- One of a pair of uprights, front and rear, that carry one end of a lifting head on top of a mast. 80 a year.
- Datum: the leg's centre line and the top of the steel tie plate it is welded to; "out" is towards the head's end.
- Between the pair is welded a steel wall, 12 thick and 100 high, centred 190 up. Its inner face is 52 out.
- A spring pushes that wall outward with 3.4 kN, shared by the two legs.
- The head's sheet shell spans 122 to 258 up. Its back is welded to the rear leg; its front plate is fixed to the front leg with M8 on the centre line, 135 and 245 up.
- Other parts begin 83 out.

The spring tries to lean the leg over, so its width should lie along the push. I cut it by laser from 12 mm S355, 90 wide and 258 high, to the top of the shell. Each leg takes 1.7 kN at 190 mm, or 323 Nm at the weld, which gives 20 MPa. Stiffness matters more than strength here, as a leaning leg would slacken the spring.

The wall stands beyond the edge of a 90 mm leg. So from 122 up, where the shell begins, the leg widens on that side only, to 70 from the centre line. That backs the wall's full thickness and leaves 6 mm for the weld.

Two holes for M8 are threaded straight into the plate; 12 mm is thick enough, and nobody has to reach a nut inside the head.

CAD program (CadQuery, mm):

```python
"""Plain leg. The origin is on its centre line, 190 above the tie plate's top and midway through the leg's thickness; y points up, and -x out."""

import cadquery as cq

SIDES = (-1, 1)  # lower, upper hole
TIE_Z = 3030
TIE_T = 15
HEAD_H = 136
HEAD_SCREW_Z = 55
LEG_W = 90
LEG_T = 12
LIFT_Y = 148
LIFT_Z = 3235
SPRING_WALL_Y = -200


def head_leg(right, left):
    """Inside the head it reaches so far each way."""
    foot, half, top = TIE_Z + TIE_T - LIFT_Z, LEG_W / 2, HEAD_H / 2
    side = lambda upper: [(half, foot)] + ([(half, -top), (upper, -top)] if upper > half else []) + [(upper, top)]
    return (
        cq.Workplane("XY")
        .polyline(side(left) + [(-x, y) for x, y in side(right)[::-1]])
        .close()
        .extrude(LEG_T / 2, both=True)
        .faces(">Z")
        .workplane(origin=(0, 0, 0))
        .pushPoints([(0, s * HEAD_SCREW_Z) for s in SIDES])
        .hole(8)
    )


leg = head_leg(LEG_T + 6 - SPRING_WALL_Y - LIFT_Y, LEG_W / 2)

result = leg
```
